- Latch shaft that holds a breaker's charged closing springs; turning it 18° lets them go.
- Datum: its axis; x from the inner end of its needle bearing, y to the rear, z up.
- Bearing: for a 16 mm journal, 22 mm long; the housing ends at x 23.8.
- The stop finger is 8 mm wide, at x -14 to -6. Its rim turns at 70.5 mm radius about a camshaft lying 45.6 mm behind and 54.4 mm below. It rests with about 90 N, and arrives with a blow.
- Button: pushes rearward at x 36, z -27.4, from y -8.2.
- Coil pin: pushes forward at x 37, z 32.6, from y -5.
- Return spring: 2 N rearward, hooked at x 35, z 56.6.
- Barring rod: 8 mm, at x 39, its front at y -4.5; it rises from z -37.9 to -30.9.
- Anti-repeat block: x 36.5 to 41.5, its stop face at y 16.5, z -26.5 to -22. Above that face a lip reaches forward to y 12.5, and rests on this part at z -22.
- 1,200 a year.

One piece must be journal, latch, lever and two stops. Machined from solid it would be mostly chips; at 1,200 a year a wax tool pays, so it is investment cast in 16MnCr5. Case hardening and grinding give the needles their raceway and the finger a hard edge. A cast skin is too rough and uneven for needles, so the 16 mm shaft and its flat are cast 0.3 mm full and ground after hardening, the journal to h6.

Where the finger passes, the 16 mm shaft is cut to half its section. The flat is set so that the finger slips by after about 13° of the 18°. A clip in a groove and a 20 mm collar locate the shaft at its housing.

Outside the housing a paddle 18 mm wide and 3 mm thick fills the space between button and coil pin. It reaches down to z -36, so the raised rod overlaps it by 5 mm and stands 0.5 mm behind it. Its upper end has a notch with a 2.5 mm bar for the spring's hook.

A heel 5 mm thick runs rearward from the paddle to y 16, where the block stops it after 0.5 mm.

The model, in CadQuery:

```python
"""Closing shaft. Its axis is x, counted from the breaker's middle: the needle bearing's inner end, the brief's datum, lies at x = 36."""

import math
import cadquery as cq

CAMSHAFT = (58, 249)
LATCH_R = 71
LATCH_ANGLE = 130
LATCH_D = 16
LATCH_BITE = 20
ROOT_R = 1
CATCH_X = 22
CATCH_T = 8
PADDLE_X, PADDLE_W, PADDLE_T, PADDLE_FLAT, PADDLE_DOWN, PADDLE_BAR_D = 62, 18, 3, 5, 36, 2.5
HEEL_REACH = 16
HEEL_TOP = -22
HEEL_T = 5
RETURN_POST = (60, 360)
CLIPS = {8: (6, 12, 0.7), 10: (8, 16, 1), 12: (9, 18.5, 1.1), 16: (12, 23, 1.3)}  # DIN 6799 by shaft: groove, outside, thickness


def polar(radius, angle, centre=(0, 0)):
    return (centre[0] + radius * math.cos(math.radians(angle)), centre[1] + radius * math.sin(math.radians(angle)))


LATCH = polar(LATCH_R, LATCH_ANGLE, CAMSHAFT)
PADDLE_MID = PADDLE_X + PADDLE_W / 2
PADDLE_EYE = (-PADDLE_FLAT - PADDLE_T / 2, RETURN_POST[1] - LATCH[1])

LATCH_COLLAR_X, LATCH_COLLAR_D, SHOULDER_R = PADDLE_X - 2, 20, 0.6
LATCH_HOUSING_X = (36, LATCH_COLLAR_X - 0.2)
LATCH_CLIP_X = LATCH_HOUSING_X[0] - 0.2
HALF_SHAFT_X, LATCH_FLAT_ANGLE = (CATCH_X - 1, PADDLE_X + PADDLE_W), LATCH_ANGLE + 180 - LATCH_BITE


def half_shaft():
    groove, _, clip = CLIPS[LATCH_D]
    inner, seat, journal, collar = HALF_SHAFT_X[0], LATCH_CLIP_X - clip - 0.05, LATCH_D / 2, LATCH_COLLAR_D / 2
    return (
        cq.Workplane("XY")
        .moveTo(inner, 0)
        .lineTo(inner, journal)
        .lineTo(seat, journal)
        .lineTo(seat, groove / 2)
        .lineTo(LATCH_CLIP_X, groove / 2)
        .lineTo(LATCH_CLIP_X, journal)
        .lineTo(LATCH_COLLAR_X - SHOULDER_R, journal)
        .tangentArcPoint((SHOULDER_R, SHOULDER_R))
        .lineTo(LATCH_COLLAR_X, collar)
        .lineTo(PADDLE_X, collar)
        .lineTo(PADDLE_X, 0)
        .close()
        .revolve(360, (0, 0, 0), (1, 0, 0))
    )


def paddle(heel):
    """The button pushes its lower end and the coil the upper; the return spring hooks on the bar across its notch."""
    eye, hub, end = PADDLE_EYE[1], LATCH_COLLAR_D / 2, PADDLE_X + PADDLE_W
    back = cq.Workplane("XZ", origin=(0, -PADDLE_FLAT, 0))
    side = cq.Workplane("YZ", origin=(LATCH_COLLAR_X, 0, 0))

    flare = [(PADDLE_X, hub + 8), (LATCH_COLLAR_X, hub + 4), (LATCH_COLLAR_X, -hub - 4), (PADDLE_X, -hub - 8)]
    blade = (
        back.polyline([(PADDLE_X, -PADDLE_DOWN), (end, -PADDLE_DOWN), (end, eye + 4), (PADDLE_X, eye + 4), *flare])
        .close()
        .extrude(PADDLE_T)
    )
    blade = blade.edges("|Y and (<Z or >Z)").fillet(2)
    blade = blade.edges("|Y").filter(lambda e: abs(abs(e.Center().z) - (hub + 8)) < 0.01).fillet(3)

    notch = back.center(PADDLE_MID, eye).rect(4, 13).extrude(PADDLE_T).edges("|Y").fillet(1)
    bar = cq.Workplane("YZ", origin=(PADDLE_MID, 0, 0)).center(*PADDLE_EYE).circle(PADDLE_BAR_D / 2).extrude(3, both=True)
    collar = side.circle(hub).extrude(end - LATCH_COLLAR_X)
    web = (
        side.polyline([(1, 1 - hub), (1, hub - 1), (-PADDLE_FLAT, hub + 4), (-PADDLE_FLAT, -hub - 4)])
        .close()
        .extrude(end - LATCH_COLLAR_X)
    )
    blade = blade.cut(notch).union(bar).union(collar).union(web)

    if heel:
        blade = blade.union(
            cq.Workplane("XY", origin=(PADDLE_X, -PADDLE_FLAT, HEEL_TOP - HEEL_T))
            .box(PADDLE_W, PADDLE_FLAT + HEEL_REACH, HEEL_T, centered=False)
        )
        blade = (
            blade.edges("|X")
            .filter(
                lambda e: abs(e.Center().y + PADDLE_FLAT) < 0.01
                and HEEL_TOP - HEEL_T - 1 < e.Center().z < HEEL_TOP + 1
            )
            .fillet(ROOT_R)
        )
    return blade


heel = True

inner, shoulder = HALF_SHAFT_X[0], CATCH_X + CATCH_T + ROOT_R
latch_flat = (
    cq.Workplane("XY")
    .moveTo(inner, 0)
    .lineTo(shoulder - ROOT_R, 0)
    .tangentArcPoint((ROOT_R, ROOT_R))
    .lineTo(shoulder, LATCH_D)
    .lineTo(inner, LATCH_D)
    .close()
    .extrude(LATCH_D, both=True)
    .rotate((0, 0, 0), (1, 0, 0), LATCH_FLAT_ANGLE)
)

result = half_shaft().union(paddle(heel)).cut(latch_flat)
```
